The pod of a flying sprayer is a thin moulded shell, open at the top. Pump, board and lance drive are lowered in first; then this piece turns the shell's mouth into a seat for a screwed lid. Sizes are in mm, x aft from the tilt axis, heights from the lid's top.

- The shell ends at -17 and has a 1.6 wall. Its nose is flat at x = -138. Its sides bow at radius 350 to a half width of 92 at x = 0, then run straight from x = 116 to a half width of 32 at x = 177. Corner radii are 22, 50 and 20.
- The lid's seat is at -6, under a foam gasket.
- M3 lid screws are at (-108, ±65.4), (±42, ±80.4), (104, ±66.8) and (168, ±18).
- A 17 mm lance leaves through the nose at height -13. The lid is notched over it, and the gasket is parted there, with sealant between its ends and the lance.
- Spray drift outside; 150 a year.

Screw lugs at the mouth of the moulded shell would be undercuts that keep its core from drawing. They belong on a ring that is added afterwards.

The ring is 11 mm high. A spigot 3.5 mm deep goes inside the shell. It has 0.6 mm of glue gap all round, which leaves it a 1 mm wall. Sintered PA12 scatters by about 0.3%, or 0.9 mm over the spigot's length of 310.6 mm; with a gap of only 0.15 mm, a large ring would be 0.6 mm too long to go in. The collar reaches deeper, where the shell's nose leans inward, so its front face stands 0.75 mm behind the inside of the nose at the shell's edge. A gap-filling glue then bonds the ring. The lance, put through the collar, keeps only the ring's nose from moving sideways, so the ring is set to stand proud evenly at nose, tail and sides, and is taped there while the glue sets. Outside, the ring stands 0.6 mm proud, so it covers the shell's cut edge. Ten lugs, 8.4 mm wide and 9.5 mm deep, grow inward from the wall and take heat-set M3 inserts.

At the nose the lance lies partly below the shell's edge. A collar with a 17.6 mm bore reaches down round it and bridges the gap under it. The collar is cut off level with the seat. The lance's top stands 1.5 mm higher, in the lid's notch, so the lid still lies flat. The bore leaves 0.3 mm round the lance, and a bead of sealant round the lance at the nose closes it to the drift.

Sintering PA12 forms lugs, spigot and collar in one piece, with no mould for 150 a year.

The model, in CadQuery:

```python
"""Pod rim."""

import math
import cadquery as cq

INSERT_D = {3: 4, 4: 5}
POD_FRONT, POD_REAR, POD_HALF, POD_SIDE_R, POD_CREASE, POD_TAIL = -138, 177, 92, 350, 116, 32
RIM_Z = (-17, -6)
POD_WALL = 1.6
GLUE_GAP = 0.6  # round the spigot, as sintered PA12 scatters by 0.9 over its length
LID_SCREW_X = (-108, -42, 42, 104)
LID_INSET = 9
LANCE_Z = -13
LANCE_D = 17

SIDES = (-1, 1)
side_y = lambda x, inset=0: POD_HALF - POD_SIDE_R + math.sqrt((POD_SIDE_R - inset) ** 2 - x * x)
LID_SCREWS = [(x, s * side_y(x, LID_INSET)) for x in LID_SCREW_X for s in SIDES] + [(POD_REAR - LID_INSET, s * 18) for s in SIDES]


def pod_plan(z, inset):
    outline = (
        cq.Workplane("XY")
        .moveTo(POD_FRONT, -side_y(POD_FRONT))
        .threePointArc((0, -side_y(0)), (POD_CREASE, -side_y(POD_CREASE)))
        .lineTo(POD_REAR, -POD_TAIL)
        .lineTo(POD_REAR, POD_TAIL)
        .lineTo(POD_CREASE, side_y(POD_CREASE))
        .threePointArc((0, side_y(0)), (POD_FRONT, side_y(POD_FRONT)))
        .close()
    )
    plan = cq.Face.makeFromWires(outline.val())
    for x, radius in ((POD_FRONT, 22), (POD_CREASE, 50), (POD_REAR, 20)):
        plan = plan.fillet2D(radius, [v for v in plan.Vertices() if abs(v.X - x) < 0.01])
    rim = [w.moved(cq.Location((0, 0, z))) for w in plan.outerWire().offset2D(-inset)]
    return cq.Workplane("XY", origin=(0, 0, z)).newObject(rim).toPending()


def make_pod_rim():
    """The frame that is bonded into the shell and takes the lid's screws; it bridges under the lance."""
    low, high = RIM_Z
    lugs = (
        cq.Workplane("XY", origin=(0, 0, high))
        .pushPoints([(x, y + math.copysign(6, y)) for x, y in LID_SCREWS if x <= POD_CREASE])
        .slot2D(12 + 8.4, 8.4, 90)
        .pushPoints([(x + 6, y) for x, y in LID_SCREWS if x > POD_CREASE])
        .slot2D(12 + 8.4, 8.4)
        .extrude(-9.5)
        .intersect(pod_plan(high, 1).extrude(-9.5))
    )

    collar_x = POD_FRONT + POD_WALL + GLUE_GAP + 0.15  # the shell's nose leans in by 0.15 down to the collar's foot
    collar = (
        cq.Workplane("YZ", origin=(collar_x, 0, LANCE_Z))
        .circle((LANCE_D + 8) / 2)
        .extrude(POD_FRONT + 6 - collar_x)
        .cut(cq.Workplane("XY", origin=(POD_FRONT, 0, high)).box(40, 40, 20, centered=(True, True, False)))
    )
    # sealant closes the play at the nose
    lance = cq.Workplane("YZ", origin=(POD_FRONT - 2, 0, LANCE_Z)).circle((LANCE_D + 0.6) / 2).extrude(9)
    inserts = (
        cq.Workplane("XY", origin=(0, 0, low))
        .pushPoints(LID_SCREWS)
        .circle(INSERT_D[3] / 2)
        .extrude(high - low)
    )

    return (
        pod_plan(low, -0.6).extrude(high - low)
        .union(pod_plan(low, POD_WALL + GLUE_GAP).extrude(-3.5))
        .cut(pod_plan(low + 2, POD_WALL).extrude(high - low))
        .cut(pod_plan(low + 2, POD_WALL + 1.6).extrude(-6))
        .union(lugs)
        .union(collar)
        .cut(lance)
        .cut(inserts)
    )


result = make_pod_rim()
```
